- Outer body of a robotic mower: white, sunproof, lifted off as one hood with the roof parts.
- Datum: machine's middle on the lawn; y to the rear, z up, in mm.
- Screws come from below: 4.2 at (±186, -198) and (±194, -70), seats at z 165, and at (±196, 48), z 168; 3.5 at (±163, 228), z 215. Their holes have 1 of extra room, since the roof locates the hood.
- Carries the roof cover at (±128, -170, 220), (±113, -20, 243.5) and (±96, 135, 266.5), with 3.5 screws from below. They also clamp the band round the cover, whose cups, 2.4 thick, lie between.
- Front panel: bosses at x ±96, z 200 end at y -265.
- Pins and controls rise through the roof, as far out as x 76 at y 191.
- The bumper's top edge, z 146 ahead of y -110, must be overlapped there; it moves 12 back and 3 aside.
- A tail panel joins behind y 240.
- The roof parts weigh 1 kg; carrying jerks double that.
- 40,000 a year.

Twice the weight of 1 kg is only 20 N, so stiffness over a body some 650 mm long decides the wall, not strength. It is 3.5 mm of ASA, which keeps its white in the sun without paint.

The roof stays open. A ledge 34 mm wide runs round the opening, stiffens the edge and carries six pads for the cover. At y 191 it leaves about 3 mm beside the pin.

The flanks widen downward, so the piece draws straight up and down. The hem hangs outside the bumper's top edge with about 4 mm of room, enough for 3 mm of sideways play, and rain drips off outside.

Eight long bosses reach down to the seats. They only hold the shell, since the holes below have room. Two ears take the front panel; their slots are open at the top, which saves slides.

The part in FreeCAD (millimetres):

```python
"""Shell."""

import math
import FreeCAD as App
import Part
from FreeCAD import Vector

SIDES = (1, -1)
SKIN = 3.5
WALL = 3
SCREWS = {2.9: (3.3, 2.1, 6.5), 3.5: (4, 2.55, 7.5), 4.2: (4.7, 3.05, 9)}  # thread-forming screw: clearance, pilot at its end, boss
SHELL = [
    ((60, -276, 189), (66, -304, 174), (70, -313, 151), (71, -314.5, 147), (72, -316, 143), (72, -317, 139), (0.5, 0.5)),
    ((125, -274, 189), (139, -302, 174), (148, -310, 151), (150, -311.5, 147), (152, -313, 143), (153, -314, 139), (0.12, 0.25)),
    ((143, -243, 201), (156, -257, 191), (184, -276, 157), (188, -278.5, 152), (192, -281, 147), (194, -283, 137), (0.75, 0.7)),
    ((157, -208, 212), (167, -207, 209), (205, -230, 164), (210, -233, 158), (214, -236, 153), (217, -237, 131), (0.3, 0.15)),
    ((142, -70, 234), (159, -70, 230), (190, -70, 193), (203, -78, 179), (214, -85, 168), (217, -85, 146), (0.85, 0.6)),
    ((132, 30, 249), (154, 30, 245), (177, 30, 214), (194, 44, 193), (215, 58, 180), (219, 65, 160), (0, 0)),
    ((128, 66, 254), (152, 66, 250), (171, 66, 222), (188, 72, 201), (217, 76, 192), (221, 80, 189), (0.6, 0.5)),
    ((124, 102, 259), (150, 102, 255), (166, 102, 231), (178, 108, 223), (218, 112, 224), (222, 113, 222), (0.5, 0.5)),
    ((119, 146, 266), (147, 146, 261), (159, 146, 243), (168, 151, 241), (218, 155, 244), (222, 155, 243), (0.5, 0.5)),
    ((113, 198, 274), (145, 198, 268), (151, 198, 256), (158, 200, 249), (218, 202, 247), (222, 202, 246), (0.5, 0.5)),
    ((109, 236, 279), (143, 236, 272), (147, 236, 263), (151, 238, 244), (218, 239, 238), (222, 239, 237), (0.5, 0.5)),
    ((106, 266, 283), (140, 268, 276), (143, 269, 267), (147, 263, 234), (216, 262, 227), (220, 264, 224), (0.5, 0.5)),
    ((93, 294, 285), (120, 304, 281), (123, 306, 272), (130, 280, 226), (194, 291, 214), (197, 294, 211), (0.5, 0.6)),
    ((66, 314, 287), (85, 335, 284), (88, 337, 275), (100, 286, 226), (150, 305, 207), (152, 308, 204), (0.4, 0.4)),
    ((32, 316, 287), (40, 338, 285), (42, 340, 276), (45, 286, 226), (60, 306, 207), (60, 309, 204), (0.6, 0.5)),
]
LEDGE = 34  # inside the band
SEAM = [(240, 190), (246, 266), (358, 280)]  # y, z of the joint between shell and tail panel
SHELL_SCREWS = [(s * x, y) for x, y in ((186, -198), (194, -70), (196, 48)) for s in SIDES]
HOOD_SCREWS = [(s * 163, 228) for s in SIDES]
HOOD_TOWER = 215
COVER_SCREWS = [(s * x, y, z) for x, y, z in ((128, -170, 220), (113, -20, 243.5), (96, 135, 266.5)) for s in SIDES]
FASCIA_SCREWS, EAR_Y = [(s * 96, 200) for s in SIDES], -265
RIM = 165


def rect(x0, y0, x1, y1):
    return [(x0, y0), (x1, y0), (x1, y1), (x0, y1)]


def centred(w, h, x=0, y=0):
    return rect(x - w / 2, y - h / 2, x + w / 2, y + h / 2)


def grown(points, by):
    """The outline, counter-clockwise, moved outward."""
    area = sum(a[0] * b[1] - a[1] * b[0] for a, b in zip(points, [*points[1:], points[0]]))
    points = [Vector(p[0], p[1], 0) for p in (points if area > 0 else points[::-1])]
    out = []
    for k, p in enumerate(points):
        a, b = ((q - r).normalize().cross(Vector(0, 0, 1)) for q, r in ((p, points[k - 1]), (points[(k + 1) % len(points)], p)))
        moved = p + (a + b) * (by / (1 + a.dot(b)))
        out.append((moved.x, moved.y))
    return out


def sewn(faces):
    shell = Part.makeCompound(faces)
    shell.sewShape()
    solid = Part.Solid(shell.Shells[0])
    if not solid.isValid():
        solid.fix(1e-7, 1e-7, 1e-3)
    if solid.Volume < 0:
        solid.reverse()
    return solid


def prism(points, z0, z1, draft):
    """The outline at z0, drawn to z1; it widens on the way by the draft."""
    wide = grown(points, abs(z1 - z0) * math.tan(math.radians(draft)))
    a = [Vector(x, y, z0) for x, y in points]
    b = [Vector(x, y, z1) for x, y in wide]
    rings = [a, b, *([a[k - 1], a[k], b[k], b[k - 1]] for k in range(len(a)))]
    return sewn([Part.Face(Part.makePolygon([*ring, ring[0]])) for ring in rings])


def peg(x, y, root, tip, d, draft=0.7):
    """A boss or a core pin along z: d across at its tip, wider toward its root."""
    height, base, along = abs(tip - root), Vector(x, y, root), Vector(0, 0, 1 if tip > root else -1)
    if not draft:
        return Part.makeCylinder(d / 2, height, base, along)
    return Part.makeCone(d / 2 + height * math.tan(math.radians(draft)), d / 2, height, base, along)


def boss(x, y, root, tip, screw):
    return peg(x, y, root, tip, SCREWS[screw][2])


def pilot(x, y, mouth, end, screw):
    """A long one ends narrower, so that its mouth still grips the thread."""
    return peg(x, y, mouth, end, min(SCREWS[screw][1], 0.84 * screw - 2 * abs(end - mouth) * math.tan(math.radians(0.6))), 0.6)


def clear(x, y, z0, z1, screw):
    return peg(x, y, z0, z1, SCREWS[screw][0], 0)


def mirrored(rail):
    return [*(Vector(*p) for p in rail), *(Vector(-p[0], p[1], p[2]) for p in reversed(rail))]


def net(table):
    """The rails and the rounding of a table that gives the +x half."""
    *rails, ease = zip(*table)
    return [mirrored(rail) for rail in rails], [*ease, *((b, a) for a, b in reversed(ease))]


def spans(rail, ease):
    """The control points of a rail's curves and straights."""
    out = []
    for k, p in enumerate(rail):
        after, (a, b), c = rail[(k + 1) % len(rail)], ease[k], ease[(k + 1) % len(rail)][0]
        if a:
            out.append([p + (rail[k - 1] - p) * a, p, p + (after - p) * b])
        if b + c < 0.999:
            out.append([p + (after - p) * b, after + (p - after) * c])
    return out


def flat_face(outline):
    """The plane face inside a closed row of spans."""
    edges = []
    for span in outline:
        curve = Part.BezierCurve()
        curve.setPoles(list(span))
        edges.append(curve.toShape())
    return Part.Face(Part.Wire(edges))


def patch_face(patch):
    """The face over a grid of control points; a level one is a plane."""
    if len(patch) == 2 and len({p.z for row in patch for p in row}) == 1:
        a, b = patch
        return flat_face([a, [a[-1], b[-1]], b[::-1], [b[0], a[0]]])
    surface = Part.BezierSurface()
    surface.increase(len(patch) - 1, len(patch[0]) - 1)
    for i, row in enumerate(patch, 1):
        for j, p in enumerate(row, 1):
            surface.setPole(i, j, p)
    return surface.toShape()


def stretched(rails, ease, blends=(), ring=False):
    """The solid between the rails. A rail listed in blends only draws the surface toward it. A ring closes on itself; else the end rails are flat."""
    rows = [spans(rail, ease) for rail in ([*rails, rails[0]] if ring else rails)]
    creases = [k for k in range(len(rows)) if k not in blends]
    faces = [patch_face(patch) for a, b in zip(creases, creases[1:]) for patch in zip(*rows[a:b + 1])]
    if not ring:
        faces += [flat_face(row) for row in (rows[0], rows[-1])]
    return sewn(faces)


def inset(rails, depth):
    """Rails that run counter-clockwise, listed from the top down, moved into the body."""
    out = []
    for i, rail in enumerate(rails):
        out.append([])
        for k, p in enumerate(rail):
            along = [p - rail[k - 1], rail[(k + 1) % len(rail)] - p]
            down = [rails[j + 1][k] - rails[j][k] for j in (i - 1, i) if 0 <= j < len(rails) - 1]
            normals = [d.cross(a).normalize() for a in along for d in down]
            mean = sum(normals, Vector()).normalize()
            out[-1].append(p - mean * (depth * len(normals) / sum(mean.dot(n) for n in normals)))
    return out


def drawn_in(rail, by):
    """A rail moved inward on the level."""
    return [Vector(q[0], q[1], p.z) for p, q in zip(rail, grown([(p.x, p.y) for p in rail], -by))]


def level(rail, z, size=1.0):
    return [Vector(p.x * size, p.y * size, z) for p in rail]


def shell_rails(depth=0.0):
    rails, ease = net(SHELL)
    return inset([drawn_in(rails[0], LEDGE), *rails], depth), ease


def shell_wall():
    (outer, ease), (inner, _) = shell_rails(), shell_rails(SKIN)
    inner[0] = [p - Vector(0, 0, SKIN) for p in drawn_in(outer[0], 0.3)]
    return stretched([*outer, *inner[::-1]], ease, blends=(4, 9), ring=True).removeSplitter()


def shell_roof(depth):
    """The rails of the wall at that depth, closed over the opening."""
    rails, ease = shell_rails(depth)
    inner = [Vector(p.x * 0.4, min(max(p.y, p.y * 0.4 - 120), p.y * 0.4 + 110), p.z) for p in rails[0]]
    return [level(inner, 235, 0.5), inner, *rails], ease


def under_shell(depth):
    rails, ease = shell_roof(depth)
    return stretched([*rails, level(rails[-1], 100, 1.02)], ease, blends=(6,))


def tail_zone():
    points = [Vector(-300, y, z) for y, z in (*SEAM, (SEAM[-1][0], SEAM[0][1]))]
    return Part.Face(Part.makePolygon([*points, points[0]])).extrude(Vector(600, 0, 0))


part = shell_wall().cut(tail_zone())

# Bosses that end on the seats below: six for 4.2 screws, two for 3.5
feet = [(x, y, RIM + WALL * (y > 0)) for x, y in SHELL_SCREWS]
bosses = [*(boss(x, y, 215, z, 4.2) for x, y, z in feet), *(boss(x, y, 255, HOOD_TOWER, 3.5) for x, y in HOOD_SCREWS)]
part = part.fuse(under_shell(SKIN / 2).common(Part.makeCompound(bosses)).Solids)
pilots = [*(pilot(x, y, z, z + 28, 4.2) for x, y, z in feet), *(pilot(x, y, HOOD_TOWER, HOOD_TOWER + 22, 3.5) for x, y in HOOD_SCREWS)]
part = part.cut(under_shell(SKIN - 0.3).common(Part.makeCompound(pilots)).Solids)

# Pads for band and top cover, ears for the fascia
pads = [peg(x, y, z - SKIN, z, 12, 5) for x, y, z in COVER_SCREWS]
ears = [prism(centred(14, 2.4, x, EAR_Y + 1.3), z + 6, 187.5, 0.6) for x, z in FASCIA_SCREWS]
part = part.fuse([*pads, *ears])
part = part.cut([*(clear(x, y, z, z - WALL, 3.5) for x, y, z in COVER_SCREWS), *(peg(x, y, z - 8, z - WALL, 8, 3) for x, y, z in COVER_SCREWS)])
part = part.cut([prism(centred(3.3, 6, x, EAR_Y + 1.3), z - 1.7, z + 7, 1) for x, z in FASCIA_SCREWS])

result = part
Part.show(result)
```
